- One of two crossing jaws of an underwater claw; its end passes both sides of the opposite finger.
- Datum: arm flange z = 0, rod x = 0, jaw shut on the +x side; mm.
- Pivot (34, 10.5): two pressed bushes, 8 diameter, 3 deep, flanges 14 x 1, in a slot 8.4 wide. Ears beside it end at z = 20.5.
- Drive shoe: 11 x 7.65, curved to radius 21, centred at (22, 17), sloping 48° up inward. It rises 18.8 along x = 22 to swing the jaw 36.3°, between lugs 6.6 apart.
- Opposite finger: 9.5 thick, 5 at its tip, which is centred at (17, 142), radius 4.5.
- Grips at z = 84: a 20 mm bar, and wider objects with up to 900 N; shoe force 2.94 kN.
- Accessories: three M4 screws, 14 apart.
- Limits: x below 65 when shut, reach 175.
- Sea water; 150 yearly.

Low weight and sea water point to 6061-T6, hard anodised. The jaw is milled from both faces of 30 mm plate, then stood on edge for the fork's gap. Separate prongs would add seams and screws.

Most of the jaw is a 9.5 mm plate with two windows between 6.3 mm ribs. The root thins to 6.2 mm to run between the lugs. Its 7.8 mm slot follows a 21 mm arc that flattens from 48° to 8°. A straight slot would stand at 84° when open and jam. The slot's inner end stops the opening jaw.

The fork is 22.5 mm wide. Its gap is 11 mm wide just past a round floor, about 0.7 mm clear of the finger on each side at the tightest place, and opens to 16.5 mm at the tips to lead the finger in. The gripping edge is hollowed to a 64 mm radius, so a bar settles at its middle.

The root is the weak point: an estimated 232 MPa against a yield of 240.

CAD program (FreeCAD, mm):

```python
"""Forked jaw."""

import FreeCAD as App
import Part
from FreeCAD import Vector
from math import acos, asin, atan2, cos, degrees, hypot, radians, sin, sqrt, tan

OPENING = 131.6  # between the tips
PIVOT_X, PIVOT_Z = 34, 10.5
PIN_X, PIN_Z = 22, 17  # drive pins, jaws closed
SLOT_ANGLE, SLOT_R = 48, 21  # rise of the slots at the pins; they flatten as far as the jaws swing, so the shoes press alike at any opening
SCREW_CHAMFER = 0.3
PLATE_T, ROOT_T = 9.5, 6.2
BACK_X, BACK_Z, BACK_R = -34.5, 56, 91  # arc of the back
GRIP_X, GRIP_Z, GRIP_R = -55, 84, 64  # arc of the gripping edge
PRONG_TIP, FINGER_TIP, TIP_R = (-19, 143), (-17, 142), 4.5  # centres and radius of the tips
RIB_W = 6.3
STRUT_W, STRUT_ANGLE = 7, 8
WINDOW_R, WINDOW_BLEND_R, WINDOW_HEEL_R = 3.5, 5, 10
SILL_Z, SILL_ANGLE = 50, 30  # lower edge of the lower window, where it would cross the middle
HOLE_X, HOLE_Z, HOLE_PITCH, HOLE_COUNT = 17, 77.5, 14, 3
HOLE_D, BOSS_R = 4.5, 6.5  # ISO 273 clearance for the M4 screws of accessories
STEP_Z, STEP_ANGLE, STEP_BEND_X, STEP_R = 42.5, 34, 25, 25  # step down to the root: straight, then round the yoke's ear
TOE_Z, ROOT_ANGLE, KEEL_Z = 18, 48, 2.5  # the root's lower edge leaves a rail under the slot that bears the arm's stall force
TOE_R, BELLY_R, HEEL_R = 3, 25, 9  # the three corners of that edge, from the middle out
SLOT_W, SLOT_CORNER_R = 7.8, 2.5
SLOT_OVERRUN = 1.5  # degrees of its arc, so that the jaws meet before the shoe ends its slot
SHOE_L = 11
TIP_ANGLE = 42
FORK_W = 22.5
SHOULDER_REACH, SHOULDER_ANGLE, SHOULDER_R = 70.5, 18, 1
SHOULDER_RIB_W = 3.5  # between the shoulder and the upper window
GAP_REACH, GAP_W, GAP_TIP_W = 83, 11, 16.5
BUSH_D = 8
Z_AXIS = Vector(0, 0, 1)
TIP_X, TIP_Z = ((prong + finger) / 2 for prong, finger in zip(PRONG_TIP, FINGER_TIP))
TIP_ARM = hypot(TIP_X - PIVOT_X, TIP_Z - PIVOT_Z)
SWING = degrees(asin((OPENING / 2 + TIP_R - PIVOT_X) / TIP_ARM) + asin((PIVOT_X - TIP_X) / TIP_ARM))
PIVOT, PIN = Vector(PIVOT_X, PIVOT_Z, 0), Vector(PIN_X, PIN_Z, 0)
SHOE_SHUT = 90 - SLOT_ANGLE  # bearing of the shoe from the centre of its slot
SLOT_CENTRE = PIN - App.Rotation(Z_AXIS, SHOE_SHUT).multVec(Vector(SLOT_R, 0, 0))
SWUNG_CENTRE = PIVOT + App.Rotation(Z_AXIS, -SWING).multVec(SLOT_CENTRE - PIVOT)
PIN_BEARING = degrees(acos((PIN_X - SWUNG_CENTRE.x) / SLOT_R))
SHOE_OPEN = PIN_BEARING + SWING
FAR, PAST = 200, 5  # length of cuts that run right through, and how far others run past an edge


def way(angle):
    """Unit vector in a sketch, so many degrees from its x axis."""
    return Vector(cos(radians(angle)), sin(radians(angle)), 0)


HOLES = [Vector(HOLE_X, HOLE_Z + (k - (HOLE_COUNT - 1) / 2) * HOLE_PITCH, 0) for k in range(HOLE_COUNT)]
TIP_PLANE = App.Placement(Vector(0, 0, 0), App.Rotation(
    Vector(-sin(radians(TIP_ANGLE)), 0, cos(radians(TIP_ANGLE))),
    Vector(0, -1, 0),
    Vector(cos(radians(TIP_ANGLE)), 0, sin(radians(TIP_ANGLE)))))
TIP_REACH = way(90 + TIP_ANGLE).dot(Vector(TIP_X, TIP_Z, 0)) + TIP_R


def nearest(edges, point):
    return min(edges, key=lambda e: e.CenterOfMass.distanceToPoint(point))


def line(start, end):
    return Part.LineSegment(start, end).toShape()


def arc(start, middle, end):
    return Part.Arc(start, middle, end).toShape()


def prism(edges, depth):
    """A closed profile in XY, extruded half the depth each way."""
    face = Part.Face(Part.Wire(edges))
    return face.translated(Vector(0, 0, -depth / 2)).extrude(Vector(0, 0, depth))


def disc(centre, radius, depth=FAR):
    """A cylinder about the XY plane, its seam toward +y, clear of the windows."""
    cylinder = Part.makeCylinder(radius, depth, centre - Vector(0, 0, depth / 2))
    return cylinder.rotated(centre, Z_AXIS, 90)


def slab(origin, angle, low, high):
    """A long block beside a line through the origin given, between two distances from it."""
    box = Part.makeBox(2 * FAR, high - low, FAR, Vector(-FAR, low, -FAR / 2))
    return box.rotated(Vector(0, 0, 0), Z_AXIS, angle).translated(origin)


def jaw_outline(thickness):
    """Back, tip, gripping edge, stop face and root."""
    back, grip, tip = Vector(BACK_X, BACK_Z, 0), Vector(GRIP_X, GRIP_Z, 0), Vector(*PRONG_TIP, 0)
    bearing = lambda v: degrees(atan2(v.y, v.x))
    over = way(bearing(tip - back) - degrees(acos((BACK_R - TIP_R) / (tip - back).Length)))
    under = way(bearing(tip - grip) - degrees(acos((GRIP_R + TIP_R) / (tip - grip).Length)))
    lens_foot = grip + way(-degrees(acos(-GRIP_X / GRIP_R))) * GRIP_R
    toe, belly = Vector(0, TOE_Z, 0), Vector((TOE_Z - KEEL_Z) / tan(radians(ROOT_ANGLE)), KEEL_Z, 0)
    heel = back + way(degrees(asin((KEEL_Z - BACK_Z) / BACK_R))) * BACK_R
    outline = prism([
        arc(heel, back + way(0) * BACK_R, back + over * BACK_R),
        line(back + over * BACK_R, tip + over * TIP_R),
        arc(tip + over * TIP_R, tip + way(180) * TIP_R, tip - under * TIP_R),
        line(tip - under * TIP_R, grip + under * GRIP_R),
        arc(grip + under * GRIP_R, grip + way(0) * GRIP_R, lens_foot),
        line(lens_foot, toe),
        line(toe, belly),
        line(belly, heel),
    ], thickness)
    for corner, radius in ((toe, TOE_R), (belly, BELLY_R), (heel, HEEL_R)):
        outline = outline.makeFillet(radius, [nearest(outline.Edges, corner)])
    return outline


def jaw_windows():
    """The two windows: drawn smaller by their corner radius, then grown by it."""
    depth = FAR / 2
    windows = disc(Vector(BACK_X, BACK_Z, 0), BACK_R - RIB_W - WINDOW_R, depth).cut([
        disc(Vector(GRIP_X, GRIP_Z, 0), GRIP_R + RIB_W + WINDOW_R),
        slab(Vector(0, SILL_Z, 0) + way(90 - SILL_ANGLE) * WINDOW_R, -SILL_ANGLE, -FAR, 0),
        slab(Vector(HOLE_X, HOLE_Z, 0), -STRUT_ANGLE, -STRUT_W / 2 - WINDOW_R, STRUT_W / 2 + WINDOW_R),
        disc(HOLES[0], BOSS_R + WINDOW_R),
        disc(HOLES[-1], BOSS_R + WINDOW_R),
        slab(way(90 + TIP_ANGLE) * (SHOULDER_REACH - SHOULDER_RIB_W - WINDOW_R), TIP_ANGLE, 0, FAR),
    ]).removeSplitter()
    lower, upper = sorted(windows.Solids, key=lambda s: s.CenterOfMass.y)

    def corners(window):
        return [e for e in window.Edges if abs(e.CenterOfMass.z) < 0.01]

    heel = min(corners(lower), key=lambda e: e.CenterOfMass.y)
    lower = lower.makeFillet(WINDOW_HEEL_R - WINDOW_R, [heel])
    soft = min(corners(lower), key=lambda e: e.CenterOfMass.x)
    lower = lower.makeFillet(WINDOW_BLEND_R - WINDOW_R, [soft])
    soft = [max(corners(upper), key=lambda e: e.CenterOfMass.x), max(corners(upper), key=lambda e: e.CenterOfMass.y)]
    upper = upper.makeFillet(WINDOW_BLEND_R - WINDOW_R, soft)
    grown = []
    for window in (lower, upper):
        face = max(window.Faces, key=lambda f: f.CenterOfMass.z)
        grown.append(face.makeOffset2D(WINDOW_R).extrude(Vector(0, 0, -depth)))
    return grown


def root_relief():
    """Where the jaw is thinned to pass between the cheeks and the crosshead's lugs."""
    bend = Vector(STEP_BEND_X, STEP_Z - STEP_BEND_X * tan(radians(STEP_ANGLE)), 0)
    start = Vector(0, STEP_Z, 0) - way(-STEP_ANGLE) * PAST
    centre = bend + way(90 - STEP_ANGLE) * STEP_R
    end = centre + way(-STEP_ANGLE) * STEP_R
    return Part.Face(Part.Wire([
        line(start, bend),
        arc(bend, centre + way(-STEP_ANGLE - 45) * STEP_R, end),
        line(end, Vector(end.x, 0, 0)),
        line(Vector(end.x, 0, 0), Vector(start.x, 0, 0)),
        line(Vector(start.x, 0, 0), start),
    ]))


def arch(centre, width, first, last):
    """What a shoe of that width sweeps between two bearings from the centre."""
    inner, outer = SLOT_R - width / 2, SLOT_R + width / 2
    middle = way((first + last) / 2)

    def corner(radius, bearing, turn):
        return centre + way(bearing) * sqrt(radius**2 - (SHOE_L / 2)**2) + way(bearing + turn) * (SHOE_L / 2)

    a, b = corner(inner, first, -90), corner(outer, first, -90)
    c, d = corner(outer, last, 90), corner(inner, last, 90)
    sweep = prism([
        line(a, b),
        arc(b, centre + middle * outer, c),
        line(c, d),
        arc(d, centre + middle * inner, a),
    ], FAR)
    return sweep.makeFillet(SLOT_CORNER_R, [nearest(sweep.Edges, p) for p in (a, b, c, d)])


def drive_slot():
    """Its inner end is the stop for the open jaws."""
    return arch(SLOT_CENTRE, SLOT_W, SHOE_SHUT - SLOT_OVERRUN, SHOE_OPEN)


def fork_gap():
    """The gap between the prongs, in TIP_PLANE: a round floor and flanks that open toward the tips."""
    flare = atan2((GAP_TIP_W - GAP_W) / 2, TIP_REACH - GAP_REACH - GAP_W / 2)
    side = Vector(GAP_REACH + GAP_W / 2, 0, 0) + way(90 + degrees(flare)) * (GAP_W / 2)
    mouth = side + way(degrees(flare)) * (TIP_REACH - GAP_REACH)
    other_side, other_mouth = Vector(side.x, -side.y, 0), Vector(mouth.x, -mouth.y, 0)
    return prism([
        arc(other_side, Vector(GAP_REACH, 0, 0), side),
        line(side, mouth),
        line(mouth, other_mouth),
        line(other_mouth, other_side),
    ], 2 * FAR)


def jaw_plate(thickness):
    """Outline, windows, thinned root, slot, bush seat and accessory holes, lying in XY."""
    cuts = jaw_windows() + [drive_slot()]
    for side in (1, -1):
        cuts.append(root_relief().translated(Vector(0, 0, side * ROOT_T / 2)).extrude(Vector(0, 0, side * thickness)))
    cuts += [disc(hole, HOLE_D / 2) for hole in HOLES]
    cuts.append(disc(PIVOT, BUSH_D / 2))  # H7
    plate = jaw_outline(thickness).cut(cuts).removeSplitter()
    seat = [e for e in plate.Edges if isinstance(e.Curve, Part.Circle) and e.isClosed() and abs(e.Curve.Radius - BUSH_D / 2) < 0.01]
    return plate.makeChamfer(SCREW_CHAMFER, seat)


jaw = jaw_plate(FORK_W).rotated(Vector(0, 0, 0), Vector(1, 0, 0), 90)

# below the fork's shoulder the jaw is a plate
foot = Vector(SHOULDER_REACH, PLATE_T / 2, 0)
top = foot + way(90 - SHOULDER_ANGLE) * FORK_W
low_end, high_end = Vector(-FAR, foot.y, 0), Vector(-FAR, top.y, 0)
flank = prism([line(low_end, foot), line(foot, top), line(top, high_end), line(high_end, low_end)], 2 * FAR)
flank = flank.makeFillet(SHOULDER_R, [nearest(flank.Edges, foot)])
flanks = [flank, flank.mirror(Vector(0, 0, 0), Vector(0, 1, 0))]

jaw = jaw.cut([tool.transformed(TIP_PLANE.toMatrix()) for tool in flanks + [fork_gap()]])

result = jaw.removeSplitter()
Part.show(result)
```
